Three fans share one vacuum chamber. When one stops, its inlet has to shut by itself, or the others lose the vacuum.
- Seat: a flat screen with rings of slots up to 7 mm wide, the outermost ending at 60 mm diameter. Two drain holes start at 65 mm diameter and must stay open.
- Held in the middle: a 7 mm boss passes through, and a 12 mm land stands 0.8 mm above the screen.
- A stop 56 mm across lets the outer part rise by 7 mm.
- Flow 40 l/s upward with the fan on; 5 kPa downward with it off.
- Must work with the screen upright, from -20 to 50 °C, in damp and dust.
- 180 a year.

With the screen upright, gravity won't close anything, so the valve needs its own spring. A flat disc of silicone does that: held in the middle, it bends open in the stream and springs back. Silicone stays soft at -20 °C, where many rubbers stiffen.

A diameter of 64 mm overlaps the outer slots by 2 mm all round and still leaves the drain holes open. A thickness of 1 mm is pinched by 0.2 mm under the land. Shut, it spans the 7 mm slots and sags a few tenths of a millimetre at 5 kPa; half the thickness would sag eight times as far.

It is laser-cut from sheet with a 7 mm hole. The pressure that lifts it fully has to be tested.

The model, in build123d:

```python
"""Fan flap. Its rim lifts in the air stream, and shuts when the fan stops, so that the other two keep the vacuum."""

from build123d import *

FLAP_D = 64
FLAP_T = 1
STOP_BOSS = 7
LOW = (Align.CENTER, Align.CENTER, Align.MIN)


def section(*points):
    """Half of a round piece's section, as (radius, z), for revolving about z."""
    return Plane.XZ * Face(Wire.make_polygon([Vector(r, z) for r, z in points]))


def bore(places, d, depth, point=False):
    """Holes that run from each place down its z; point leaves the drill's cone."""
    with Locations(*places):
        add(Solid.revolve(section((0, 0), (d / 2, 0), (d / 2, -depth), (0, -depth - 0.3 * d * point)), 360, Axis.Z), mode=Mode.SUBTRACT)


with BuildPart() as flap:
    Cylinder(FLAP_D / 2, FLAP_T, align=LOW)
    bore([(0, 0, FLAP_T)], STOP_BOSS, FLAP_T)

result = flap.part
```
